- Leads cables up and down between two neighbouring tube columns.
- Datum: top face of the lowest gates.
- Gate bodies, 32 thick, stand on both sides with 19.4 between them; at the two ends of the row there is a gate on one side only. Their tops are at 0, at 450 or 605 depending on the column, and on some columns also at 1,085.
- The duct is stuck to the side of each gate of the column that it serves, two or three in all.
- Cables: one of 6 mm enters from the column at 135. Others, one of 6 and on some columns one of 3 mm, come in from above the top gates. One duct in nine carries a single 7 mm cable instead. All run to or from a circuit board at 382 or 537, depending on the column.
- One version must suit both kinds of column.
- Indoors; 108 a year.

The 19.4 mm gap picks the stock: white PVC mini trunking, 18 × 15 with a 1.2 wall. That leaves 1.4 mm to slide it in, and 15.6 × 12.6 inside for the cables.

It is sawn to 1,103, from 18 below the datum up to the top gates' upper face, so it passes every gate beside it and the upper cables drop in at its open end.

Three slots, 50 × 10, are routed in the wall that faces the column served, at 153, 400 and 555 from the lower end. The first takes the lower gate's cable. Of the other two, each kind of column uses one, which saves a second version. Their length lets a 6 mm cable bend out gently. The same wall has five 4.5 mm holes higher up.

CAD program (build123d, mm):

```python
"""Cable duct. Self-adhesive mini trunking, slotted on the side of the column that it serves.
z = 0 is its lower end, 18 below the datum. The heights of gates, duct, slots and holes are given from the floor, 865 below the datum."""

from build123d import *

QUEUE_GATE_Z = 1315
AIR_GATE_Z = 1470
UPPER_GATE_Z = 1950
MIDDLE_Z = {"queue": QUEUE_GATE_Z, "air": AIR_GATE_Z}
HOUSING_T, PLATE_T = 20, 12
GATE_T = HOUSING_T + PLATE_T
TRAY_PILLAR_L = 40
BOARD_T = 1.6
BOARD_Z = -GATE_T - TRAY_PILLAR_L - BOARD_T
DUCT_W = 18
DUCT_DEPTH = 15
DUCT_WALL = 1.2
DUCT_Z0, DUCT_Z1 = 847, UPPER_GATE_Z
DUCT_SLOT = (50, 10)
DUCT_SLOT_Z = {"lower": 1000, **{kind: z + BOARD_Z + 6 for kind, z in MIDDLE_Z.items()}}
DUCT_HOLE_D, DUCT_HOLE_Z = 4.5, range(1540, DUCT_Z1, 85)

# Its snap-on lid is one with the channel
with BuildPart() as duct:
    with BuildSketch():
        Rectangle(DUCT_DEPTH, DUCT_W)
        Rectangle(DUCT_DEPTH - 2 * DUCT_WALL, DUCT_W - 2 * DUCT_WALL, mode=Mode.SUBTRACT)
    extrude(amount=DUCT_Z1 - DUCT_Z0)
    with BuildSketch(Plane.XZ.offset(DUCT_W / 2)):
        with Locations(*[(0, z - DUCT_Z0) for z in DUCT_SLOT_Z.values()]):
            SlotOverall(*DUCT_SLOT, rotation=90)
        with Locations(*[(0, z - DUCT_Z0) for z in DUCT_HOLE_Z]):
            Circle(DUCT_HOLE_D / 2)
    extrude(amount=-DUCT_WALL, mode=Mode.SUBTRACT)

result = duct.part
```
